Under the tilting deck of a welding positioner hangs a box-shaped cover round a servo motor. Its front must open so that a fitter can reach the motor's plugs and cable clip. Sizes are from the tilt axis with the deck level. The deck's underside lies 25 mm above the axis and has M5 threads 60 mm to each side, 97 mm forward. The box is 226 mm wide, with its lower corners cut off at 30 × 30 mm. Its front edge lies 84 mm forward and its floor's underside 233 mm below the axis, with M5 nuts 60 mm to each side, 70 mm forward. Over the middle 154 mm of its width the floor stops 2 mm short of the front edge, which leaves room for the inside of a bend. The plugs reach 56 mm forward. The deck tilts 90° both ways amid spatter. 200 a year are made.

The lid hangs sideways and shakes at full tilt, so it is held at top and bottom. All four screws go in from the same side, below, where a driver has room.

It is 2 mm DC01, laser-cut to the box's outline and bent twice. At the top a 140 mm wide flange turns forward by 20 mm, outside the box, and lies under the deck. At the bottom a 152 mm wide tab turns back by 28 mm under the box's floor and meets the two nuts. The sides need no flanges, as the sheet simply covers the box's front edge.

Bends have a 2 mm inside radius, with 2 mm reliefs beside the top flange, so the sheet next to it still reaches up to the deck. The inner face keeps 28 mm from the plugs, enough for the cables to turn. The lid is tumbled before powder coating.

The model, in build123d:

```python
"""Motor cover lid."""

from build123d import *

CLEARANCE = {3: 3.4, 4: 4.5, 5: 5.5, 6: 6.6, 8: 9, 10: 11}
SHEET_T, SHEET_R, RELIEF = 2, 2, 2
COVER_FLANGE = 20
HOOD_W, HOOD_D, HOOD_DROP, HOOD_CORNER = 226, 172, 233, 30
LID_FLANGE_W = 140
LID_TAB_W = 152
LID_TAB = 28
LID_SCREWS, LID_TAB_SCREWS = ([(x, y) for x in (-60, 60)] for y in (-97, -70))
DECK_Z = 25
DOWN = (Align.CENTER, Align.CENTER, Align.MAX)


def beside(line, gap):
    """The polyline that runs gap to the left of another."""
    ways = [(Vector(*b) - Vector(*a)).normalized() for a, b in zip(line, line[1:])]
    lefts = [Vector(-way.Y, way.X) for way in ways]
    shifts = [(a + b) / (1 + a.dot(b)) for a, b in zip(lefts[:1] + lefts, lefts + lefts[-1:])]
    return [(x + gap * shift.X, y + gap * shift.Y) for (x, y), shift in zip(line, shifts)]


def rounded(plane, points, radii):
    """A polygon on a plane; radii maps the number of a corner to its radius."""
    with BuildSketch(plane) as shape:
        Polygon(*points, align=None)
        for k, radius in radii.items():
            fillet(shape.vertices().sort_by_distance((*points[k], 0))[0], radius)
    return shape.sketch


def bent_section(plane, line, thickness, radius):
    """Bent sheet, lying to the left of a line that only turns left."""
    count = len(line)
    radii = {k: radius + thickness for k in range(1, count - 1)} | {count + k: radius for k in range(1, count - 1)}
    return rounded(plane, line + beside(line, thickness)[::-1], radii)


BEND_ZONE = SHEET_T + SHEET_R + RELIEF
HOOD_LINE = [(-HOOD_W / 2, DECK_Z), (-HOOD_W / 2, HOOD_CORNER - HOOD_DROP), (HOOD_CORNER - HOOD_W / 2, -HOOD_DROP),
             (HOOD_W / 2 - HOOD_CORNER, -HOOD_DROP), (HOOD_W / 2, HOOD_CORNER - HOOD_DROP), (HOOD_W / 2, DECK_Z)]


def hood_outline(plane=Plane.XY):
    return rounded(plane, HOOD_LINE, dict.fromkeys(range(1, 5), SHEET_R + SHEET_T))


LID_BOTTOM = SHEET_R - HOOD_DROP

front, inner, under = HOOD_D / 2, HOOD_D / 2 - SHEET_T, -HOOD_DROP - SHEET_T
with BuildPart() as part:
    extrude(hood_outline(Plane.XZ.offset(inner)), SHEET_T)
    split(bisect_by=Plane.XY.offset(LID_BOTTOM))
    extrude(bent_section(Plane.YZ, [(-front, under + BEND_ZONE), (-front, under), (LID_TAB - front, under)], SHEET_T, SHEET_R), LID_TAB_W / 2, both=True)
    with Locations((0, 0, DECK_Z)):
        Box(LID_FLANGE_W + 2 * RELIEF, 2 * HOOD_D, BEND_ZONE, align=DOWN, mode=Mode.SUBTRACT)
    across = Plane((0, 0, DECK_Z), x_dir=(0, -1, 0), z_dir=(1, 0, 0))
    extrude(bent_section(across, [(inner, BEND_ZONE), (inner, 0), (front + COVER_FLANGE, 0)], SHEET_T, SHEET_R), LID_FLANGE_W / 2, both=True)
    with Locations(*LID_SCREWS, *LID_TAB_SCREWS):
        Hole(CLEARANCE[5] / 2)

result = part.part
```
